A solar toy's motor turns at about 8,000 rpm with 0.04 mN m, or 0.1 mN m when stalled, and needs a pinion on its 0.8 mm steel shaft, which stands out 2.8 mm. The pinion drives an acetal idler of 13 teeth, module 0.4, 20° pressure angle and profile shift +0.35, at a centre distance of 4.84 mm, and must turn it at 10/13 of the motor's speed. The idler's teeth begin 0.6 mm from the motor's face and end at 2.8 mm, where a collar of 6.3 mm diameter follows; the mesh runs dry, and 100,000 pinions are needed a year.

The speed ratio sets 10 teeth. That few would be undercut at standard proportions, so the profile is shifted by +0.35, which thickens the roots. The root circle is 3.2 mm across and leaves 1.2 mm of wall round the bore.

Load hardly matters: stalled, a tooth carries 0.1 / 2 = 0.05 N. Low friction and quiet running do, so the pinion is moulded in acetal. Plain acetal tends to squeak and wear when it runs dry on an acetal idler, so the pinion takes a grade lubricated with PTFE or silicone.

It is 2 mm long. Set 0.2 mm off the motor's face, it meshes over 1.6 mm and stays 0.6 mm clear of the idler's collar, which its tips would otherwise strike.

The bore is 0.78 mm for a press fit, with a lead-in at the end that meets the shaft first. The 0.02 mm of interference strains the acetal 2.5 % at the bore. It will relax somewhat, so the lasting grip has to be tested, though it needs to hold only 0.1 mN m. The gate lies on the free end face, away from the teeth.

The model, in CadQuery:

```python
"""Motor pinion. X runs along the shaft toward the motor, from the free end face, which lies 2.2 mm off the motor's face."""

from math import acos, cos, degrees, pi, radians, sin, tan
import cadquery as cq

MODULE = 0.4
BACKLASH = 0.08
SHIFT = 0.35
PINION_TEETH = 10
PINION_ADDENDUM = 0.52
MOTOR_SHAFT_D = 0.8
MOTOR_PINION_L = 2.0


def polar(r, angle):
    return r * cos(radians(angle)), r * sin(radians(angle))


def teeth(count, shift, addendum):
    """Involute teeth of 20 degrees, the first on the sketch's u axis."""
    angle = radians(20)
    pitch = MODULE * count / 2
    base, root, tip = pitch * cos(angle), pitch - MODULE * (1.35 - shift), pitch + addendum
    thickness = MODULE * (pi / 2 + 2 * shift * tan(angle)) - BACKLASH / 2

    def half(r):
        roll = acos(min(base / r, 1))
        return degrees(thickness / (2 * pitch) + tan(angle) - angle - tan(roll) + roll)

    radii = [base + (tip - base) * (k / 4) ** 1.5 for k in range(5)]
    step = 360 / count
    outline = cq.Workplane("YZ").moveTo(*polar(root, half(base) - step))
    for k in range(count):
        at = k * step
        rise = [polar(r, at - half(r)) for r in radii]
        fall = [polar(r, at + half(r)) for r in reversed(radii)]
        outline = (
            outline.lineTo(*polar(root, at - half(base)))
            .lineTo(*rise[0])
            .threePointArc(rise[1], rise[2])
            .threePointArc(rise[3], rise[4])
            .lineTo(*fall[0])
            .threePointArc(fall[1], fall[2])
            .threePointArc(fall[3], fall[4])
            .lineTo(*polar(root, at + half(base)))
        )
    return outline.close()


bore = MOTOR_SHAFT_D - 0.02
lead = 0.15

result = (
    teeth(PINION_TEETH, SHIFT, PINION_ADDENDUM)
    .extrude(MOTOR_PINION_L)
    .faces(">X")
    .workplane(origin=(0, 0, 0))
    .cskHole(bore, bore + 2 * lead, 90)
)
```
